We need the rear plate of a grader's front axle beam, 300 a year. Measure from the axle's middle and from the line through the two wheel-end pins, which lie 808 mm out on each side. Separate end plates carry those pins and join yours 635 mm out.

A 60 mm pivot pin passes through 130 mm above the line, and a tube of 70 mm bore and 90 mm outside is welded to the front face round it. Two 30 mm anchor pins for the steering cylinders pass through 153 mm out and 50 mm up. Lugs will stand on the top edge and be cut to suit it. A cylinder lies above, its underside 218 mm up.

Across the middle the plate takes up to 25 kN m of vertical bending, after the share of its neighbours. It works outdoors in mud.

Bending is greatest at the pivot, so that is where I want depth. The plate is S355, 25.4 mm thick, plasma cut, with the fitting holes cut small and bored after welding.

The top is flat for 150 mm at 198 mm up and then falls 8° each way. The belly arches at 6°, with a 300 mm radius in the middle. That gives 163 mm of depth at the pin and 149 mm at the ends.

The 70 mm hole leaves 33 mm of plate above it and 60 mm below. The section modulus there is about 86 cm³, so 25 kN m gives 291 MPa against a yield of 345, before counting the tube welded round the hole.

The anchor holes are 30 mm and keep 14 mm of plate beneath them. The ends are cut square for the joint with the end plates.

CAD program (CadQuery, mm):

```python
"""Main plate."""

from math import cos, radians, tan
import cadquery as cq

T25 = 25.4
SIDES = (-1, 1)
LEAN_PIN_Y, SEAM_Y, NOSE_R = 808, 635, 48
CROWN_Y = 75
CROWN_Z = 198
TOP_SLOPE = 8
BELLY_SLOPE = 6
BELLY_R = 300
PIVOT_Z = 130
PIVOT_CLEAR = 70
ANCHOR = (-80, 153, 50)
BEARING_D = 30


def top(y):
    return y, CROWN_Z - (abs(y) - CROWN_Y) * tan(radians(TOP_SLOPE))


def belly(y):
    return y, (LEAN_PIN_Y - abs(y)) * tan(radians(BELLY_SLOPE)) - NOSE_R / cos(radians(BELLY_SLOPE))


plate = (
    cq.Workplane("XY")
    .polyline([belly(-SEAM_Y), belly(0), belly(SEAM_Y), top(SEAM_Y), top(CROWN_Y), top(-CROWN_Y), top(-SEAM_Y)])
    .close()
    .moveTo(0, PIVOT_Z)
    .circle(PIVOT_CLEAR / 2)
    .pushPoints([(s * ANCHOR[1], ANCHOR[2]) for s in SIDES])
    .circle(BEARING_D / 2)
    .extrude(T25 / 2, both=True)
    .edges("|Z")
    .edges(cq.selectors.NearestToPointSelector((*belly(0), 0)))
    .fillet(BELLY_R)
)

result = plate
```
